- A hollow cast aluminium robot arm has a hole where its sand core was supported. This part closes it for good against metal dust. It carries no load but the arm's shaking.
- Hole: 36 mm bore with a 0.5 mm lead-in, square to a seat plane that is the datum. A 50 mm circle round it is free.
- The wall slopes: on one side the hole's rim lies about 4 mm below the seat plane. The metal ends about 14 mm below it.
- Wires run behind the hole, so nothing may reach deeper than 16 mm.
- It goes in from outside, with no access from behind, and must stay tight as the arm warms.
- 200 a year.

With no access from behind, a press fit is the simplest closure: no thread, no screws. The plug is turned from 6061-T6 bar, which expands much like the cast arm, so the grip changes little with heat.

Its skirt is 36.08 mm across, 0.08 mm over the bore. A solid plug would load the casting hard, so the skirt is hollow with a 3 mm wall and gives as it goes in. If the skirt took all the squeeze, its stress would be 0.04 / 18 × 69,000 = 153 MPa, below the alloy's yield.

The skirt is 10 mm long. After the 4 mm slope and the 1 mm entry chamfer, about 5 mm still grips on the low side, and the end stays 6 mm short of the depth limit.

A closed head, 44 mm across and 3 mm thick, stops the plug at the seat plane. Its outer edge is rounded to 2 mm.

The model, in CadQuery:

```python
"""Core plug."""

import cadquery as cq

CORE_PLUG_D = 36


def make_core_plug():
    flange = (
        cq.Workplane("XY")
        .circle(CORE_PLUG_D / 2 + 4)
        .extrude(3)
        .faces(">Z")
        .edges()
        .fillet(2)
    )
    skirt = (
        cq.Workplane("XY")
        .circle(CORE_PLUG_D / 2 + 0.04)
        .circle(CORE_PLUG_D / 2 - 3)
        .extrude(-10)
        .faces("<Z")
        .edges(cq.selectors.RadiusNthSelector(-1))
        .chamfer(1)
    )
    return flange.union(skirt)


result = make_core_plug()
```
